This cover closes the battery bay of a powered overshoe, on the side facing the other foot. x runs rearward, z up from the floor, and outward is −y.

- Bay rim: x 33 to 145, z 17.5 to 64, corners R6, at y = −24. Its 1 mm silicone gasket must end 0.8 mm thick.
- M3 threads in the rim at (40, 44) and (137, 40).
- Circuit board: seat at y = −58.6, 2.2 mm tapping screws at x 50.5 and 100, z 24.5 and 47.5.
- Light key, 20 × 6 mm, at (82, 36). Its rubber sleeve grips a 23.6 × 9.6 mm oblong ending at y = −65.5.
- Charging opening 14.4 × 8.4 mm at (56, 36), and a 2.6 mm tether hole at (42.5, 36), both through 1.7 mm with the outer face at y = −69.5.
- Stay within x 32.5 to 145.7, z 15 to 64 and y = −76. The deck's skirts stand just ahead of and behind this room.
- Splashes, kicks, lithium cells inside. 3,000 a year.

Lithium cells behind a thin wall call for a flame-retardant grade, so the cover is moulded in PC-ABS V0. It is a cup with 1.5 mm walls and 0.8 degrees of draft, pulled straight across the shoe.

The screws sit deep, near the rim, in wells that widen outward from 6.4 mm. Each clamps a 2.2 mm floor, so short M3 screws do. Round each screw a 5 mm stop passes through the gasket and lands on the metal rim. It stands 0.8 mm proud, which sets the squeeze as long as the screw is tightened to no more than 0.2 N m. The stop's end is a plastic ring 4.9 mm outside and 3.4 mm inside, 9.8 mm². At 55 MPa it yields under about 540 N, which an M3 screw reaches at 0.2 × 3 mm × 540 N = 0.3 N m; 0.2 N m gives 333 N and 34 MPa.

Four posts with 1.8 mm pilot holes carry the board. The key's window is 20.8 × 6.8 mm, 0.4 mm free all round, and its wall runs inward as the tube for the sleeve. The charging opening lies in a recess about 3 mm deep with sides at 25 degrees, which leaves room for fingers. Behind x = 102 the outer face tucks in by 16 degrees.

The part in build123d (millimetres):

```python
"""Inner cover right."""

import functools
import math
from build123d import *

RIGHT, LEFT = 1, -1
COVER_WALL = 1.5
COVER_DRAFT = 0.8  # degrees
CORNER_R, ROOT_R = 0.8, 0.5  # in mouldings: between walls, and at the roots of bosses and ribs
BAY_RIM_Y = -24
BAY_GASKET_T = 1
SQUEEZE = 0.8
DECK_SEAT = 64
BAY_X, BAY_Z, BAY_ROUND = (33, 145), (17.5, DECK_SEAT), 6
FACE_Y, FACE_LEAN, TUCK_X, TUCK_ANGLE = 73.5, 0.03, 102, 16
INNER_RIM_Y = BAY_RIM_Y - SQUEEZE * BAY_GASKET_T
LIGHT, LIGHT_SIZE, SOCKET, SOCKET_SIZE = (82, 36), (20, 6), (56, 36), (14, 8)
RECESS_DEPTH, WINDOW_PLAY = 4, 0.4
KEY_Y = -65.5
KEY_PLAY = 0.8
TETHER, TETHER_D = (42.5, 36), 2.6  # anchor of the socket cap
WELL_FLOOR, GASKET_STOP_D = {-1: 2.2, 1: 2.9}, 5  # under the cover screws on each side
BAY_SCREWS = ((40, 44), (137, 40))
POWER_BOARD_Y = -58.6
POWER_SCREWS = [(x, LIGHT[1] + b * 11.5) for x in (50.5, 100) for b in (-1, 1)]


def side(y):
    """The plane at y whose x and y are the shoe's x and z; its normal is -y."""
    return Plane.XZ.offset(-y)


def polygon(corners):
    """A polygon of (x, y) or (x, y, corner radius)."""
    clockwise = sum(a[0] * b[1] - b[0] * a[1] for a, b in zip(corners, [*corners[1:], corners[0]])) < 0
    with BuildSketch() as sketch:
        Polygon(*[c[:2] for c in corners][::-1 if clockwise else 1], align=None)
        for c in corners:
            if len(c) > 2:
                fillet(sketch.vertices().sort_by_distance((*c[:2], 0))[0], c[2])
    return sketch.sketch


def grown(outline, amount):
    with BuildSketch() as sketch:
        add(outline)
        offset(amount=amount)
    return sketch.sketch


def panel(xs, ys, radius):
    with BuildSketch() as sketch:
        with Locations((sum(xs) / 2, sum(ys) / 2)):
            RectangleRounded(abs(xs[1] - xs[0]), abs(ys[1] - ys[0]), radius)
    return sketch.sketch


def oblong(centre, length, width, angle=0):
    with BuildSketch() as sketch:
        with Locations(centre):
            SlotOverall(length, width, rotation=angle)
    return sketch.sketch


def drafted(outline, start, end, angle, axis="Y"):
    """The outline, true at start, drawn along Y or Z to end and narrowing by the draft angle."""
    plane, way = (side(start), Vector(0, end - start, 0)) if axis == "Y" else (Plane.XY.offset(start), Vector(0, 0, end - start))
    with BuildPart() as prism:
        extrude(plane * outline, way.length, dir=way)
        if angle:
            draft(prism.faces().filter_by(plane, reverse=True), Plane(plane.origin, z_dir=way), angle)
    return prism.part


def sharp_edges(body):
    """The edges of a body that are not blended, each with the normals of its two faces."""
    normals = {}
    for face in body.faces():
        for edge in face.edges():
            normals.setdefault(edge, []).append(face.normal_at(edge @ 0.5))
    return {edge: pair for edge, pair in normals.items() if pair[0].get_angle(pair[-1]) > 15}


def inside_corners(body):
    """The edges at which two faces meet in a notch."""
    return ShapeList(edge for edge, (a, b) in sharp_edges(body).items() if body.is_inside(edge @ 0.5 + (a - b) * 0.02))


def swollen(body, radius):
    """The body grown by radius all round, which rounds its edges."""
    with BuildPart() as larger:
        add(body)
        offset(amount=radius)
    return larger.part


def turned(steps):
    """A round body about Z through (diameter, z) steps."""
    with BuildPart() as body:
        with BuildSketch(Plane.XZ):
            Polygon((0, steps[0][1]), *[(d / 2, z) for d, z in steps if d], (0, steps[-1][1]), align=None)
        revolve(axis=Axis.Z)
    return body.part


def along_y(centre, *steps):
    """A round body through (diameter, y) steps, on the axis across the shoe at centre (x, z)."""
    return turned(steps).moved(Pos(centre[0], 0, centre[1]) * Rot(-90, 0, 0))


def bay_outline(inset=0):
    return panel((BAY_X[0] + inset, BAY_X[1] - inset), (BAY_Z[0] + inset, BAY_Z[1] - inset), BAY_ROUND - inset)


def cover_cup(s, rim, inset=0, overrun=0):
    """The cover's outside on the side s of the shoe, or with inset its room, which may overrun the rim."""
    tuck, draft = (math.tan(math.radians(angle)) for angle in (TUCK_ANGLE, COVER_DRAFT))
    facets = [((0, FACE_Y, DECK_SEAT), (0, 1, -FACE_LEAN)), ((TUCK_X, FACE_Y, DECK_SEAT), (tuck, 1, -FACE_LEAN)), ((108, 70.8, 43), (0.32, 1, -0.24)),
              ((0, 72.3, 23), (0, 1, -1)), ((36, FACE_Y, DECK_SEAT), (-1, 1, 0))]
    with BuildPart() as cup:
        add(drafted(bay_outline(inset - overrun * draft), rim - s * overrun, s * 80, COVER_DRAFT))
        for (x, y, z), (nx, ny, nz) in facets:
            split(bisect_by=Plane((x, s * y, z), z_dir=(nx, s * ny, nz)).offset(-inset), keep=Keep.BOTTOM)
    return cup.part


def cover_room(s, rim):
    return swollen(cover_cup(s, rim, COVER_WALL + CORNER_R, overrun=1), CORNER_R)


def screw_well(at, s, seat, mouth=80):
    """The tube (outside) and the deep counterbore (inside) for a cover screw whose boss ends at seat."""
    tube = along_y(at, (9.4, seat), (10.5, s * mouth))
    wall = min(BAY_X, key=lambda end: abs(end - at[0]))
    if abs(wall - at[0]) < 10:
        tube += drafted(panel((at[0], wall), (at[1] - 4.4, at[1] + 4.4), 0.5), seat, s * mouth, -0.6)
    well = along_y(at, (3.4, seat - 2 * s), (3.5, seat + s * WELL_FLOOR[s]), (6.4, seat + s * WELL_FLOOR[s]), (7.5, s * mouth))
    return tube, well


def socket_recess(inset=0):
    outline = polygon([(36.5, 26.5, 3), (72, 26, 2), (64, 45, 5), (36.5, 52, 3)])
    floor = -FACE_Y + RECESS_DEPTH + inset
    return drafted(grown(outline, inset) if inset else outline, -FACE_Y, floor, 25)


def tail_scoop(inset=0):
    """The flared mouth of the inner cover's rear screw well; the sloping facet cuts it to a drop."""
    return along_y(BAY_SCREWS[1], (6.6 + 2 * inset, -57), (16.6 + 2 * inset, -66))


def light_tube(play=0):
    return drafted(oblong(LIGHT, LIGHT_SIZE[0] + 3.6 + play, LIGHT_SIZE[1] + 3.6 + play), KEY_Y, -80, -1)


@functools.cache
def inner_cover():
    outside = cover_cup(-1, INNER_RIM_Y)
    with BuildPart() as cover:
        add(outside)
        add(cover_room(-1, INNER_RIM_Y), mode=Mode.SUBTRACT)
        mid_wall = cover_cup(-1, INNER_RIM_Y, COVER_WALL / 2)
        posts = [along_y(at, (4.6, POWER_BOARD_Y), (5.2, -80)) for at in POWER_SCREWS]
        for features in ([*posts, light_tube()], [socket_recess(COVER_WALL + 0.2)], [screw_well(at, -1, INNER_RIM_Y)[0] for at in BAY_SCREWS]):
            add([feature & mid_wall for feature in features])
            fillet(inside_corners(cover.part), ROOT_R)
        add(tail_scoop(COVER_WALL) & mid_wall)
        # Stops that pass through the gasket and set its squeeze
        add([along_y(at, (GASKET_STOP_D, INNER_RIM_Y), (GASKET_STOP_D - 0.1, BAY_RIM_Y)) for at in BAY_SCREWS])
        add([socket_recess(), tail_scoop()], mode=Mode.SUBTRACT)
        for opening in inner_cover_openings():
            add(opening, mode=Mode.SUBTRACT)
        for at in POWER_SCREWS:
            add(along_y(at, (1.8, POWER_BOARD_Y), (1.7, POWER_BOARD_Y - 6.5)), mode=Mode.SUBTRACT)
    return cover.part


def inner_cover_openings():
    behind = -FACE_Y + RECESS_DEPTH + COVER_WALL + 0.2
    windows = [drafted(oblong(at, size[0] + play, size[1] + play), -FACE_Y, end, 0.6) for at, size, play, end in ((LIGHT, LIGHT_SIZE, KEY_PLAY, KEY_Y), (SOCKET, SOCKET_SIZE, WINDOW_PLAY, behind))]
    return windows + [along_y(TETHER, (TETHER_D + 0.1, -FACE_Y), (TETHER_D, behind))] + [screw_well(at, -1, INNER_RIM_Y)[1] for at in BAY_SCREWS]


hand = RIGHT
shape = inner_cover()
hand = hand

with BuildPart() as piece:
    add(shape)
    if hand == LEFT:
        mirror(about=Plane.XZ, mode=Mode.REPLACE)

result = piece.part
```
